A lens block stands close in front of a hot lamp house, and the front wall of the house's cooling duct has to pass round it. Design that wall. The block and its beam tube are already fixed and aligned when the wall goes on from above.

All positions are from the lamp's axis at the bench's top, x to the right and y to the rear.
- The block is 40 mm wide, centred on x = 0, and 60 mm high. It reaches from y = -26 to -40.
- The duct's right wall has its inner face at x = 40 and its front edge at y = -32.5.
- On the left the fan's tunnel opens at x = -40. Its front wall has its inner face at y = -35.5, and its roof is 75.5 mm up.
- The ABS cover's opening ends at y = -34, with its rim up to 110 mm high.
- The bench has M3 threads at (±29, -41).
- The lamp house runs at an estimated 100 °C.
- 1,000 a year.

Because the lens block is already in place, the wall must drop over it. I therefore cut a slot that is open at the bottom, 42 mm wide and 61 mm high, which leaves 1 mm round the block. A closed window would mean taking the aligned lenses off again.

The plate's outer face lies at y = -32.5, flush with the right wall's edge and 1.5 mm from the cover's opening. It rises to 111 mm, so that it shields the plastic over its whole height. On the right it ends 0.2 mm from the neighbouring wall.

On the left a lip bends forward and covers the step between duct and tunnel. It stands 0.2 mm from the tunnel's mouth and ends 74 mm up, below the roof.

The slot leaves two legs. Each has a foot, 12 mm wide and bent forward, whose screw is reached from above outside the duct. The part is laser cut from 1.5 mm aluminium 5052, bent and anodised black.

The model, in CadQuery:

```python
"""Duct front. Straddles the lens block.

Here x points right from the lamp's axis, y up from the bench's top and z forward from the plate's outer face.
"""

from math import sqrt
import cadquery as cq

GRILLE = (153, 177)
BEAM_Z = 185
BENCH_Z = 145
BEAM_H = BEAM_Z - BENCH_Z
BLOCK_W = 40
DUCT_W, DUCT_L, DUCT_H, DUCT_T, TUNNEL = 80, 62, 111, 1.5, 84
DUCT_FEET = [(DUCT_W / 2 + 10, y) for y in (-13, 13)] + [(x, -DUCT_L / 2 - 10) for x in (-29, 29)]
DUCT_LIP = (DUCT_W / 2 - 2 * DUCT_T - 0.2, GRILLE[1] + TUNNEL / 2 - BENCH_Z)  # the lip at the fan's tunnel: from the lamp's axis to the start of its bend, height of its top


def flange(width, t, height):
    """A bend and a plain wall, height from the sheet's top face; the sheet ends at y = 0 and the wall stands towards -y."""
    s = sqrt(0.5)
    return (
        cq.Workplane("YZ")
        .moveTo(0, -t)
        .threePointArc((-2 * t * s, t - 2 * t * s), (-2 * t, t))
        .lineTo(-2 * t, height)
        .lineTo(-t, height)
        .lineTo(-t, t)
        .threePointArc((-t * s, t - t * s), (0, 0))
        .close()
        .extrude(width / 2, both=True)
    )


t, (x, high) = DUCT_T, DUCT_LIP

opening = (
    cq.Workplane("XY")
    .box(BLOCK_W + 2, 2 * BEAM_H + BLOCK_W + 2, t)
    .edges("|Z")
    .fillet(2)
    .translate((0, 0, -t / 2))
)
p = (
    cq.Workplane("XY", origin=(0, 0, -t))
    .moveTo(-x, 2 * t)
    .lineTo(DUCT_W / 2 - 0.2, 2 * t)
    .lineTo(DUCT_W / 2 - 0.2, DUCT_H)
    .lineTo(-x, DUCT_H)
    .close()
    .extrude(t)
    .cut(opening)
)

lip = flange(high - 2 * t, t, 20).rotate((0, 0, 0), (0, 0, 1), -90)
p = p.union(lip.translate((-x, high / 2 + t, 0)))

for u, v in DUCT_FEET[2:]:
    p = p.union(flange(12, t, 13).translate((u, 2 * t, 0)))
    p = p.cut(cq.Workplane("XZ").center(u, -v - DUCT_L / 2 - t).circle(3.4 / 2).extrude(-t))

result = p
```
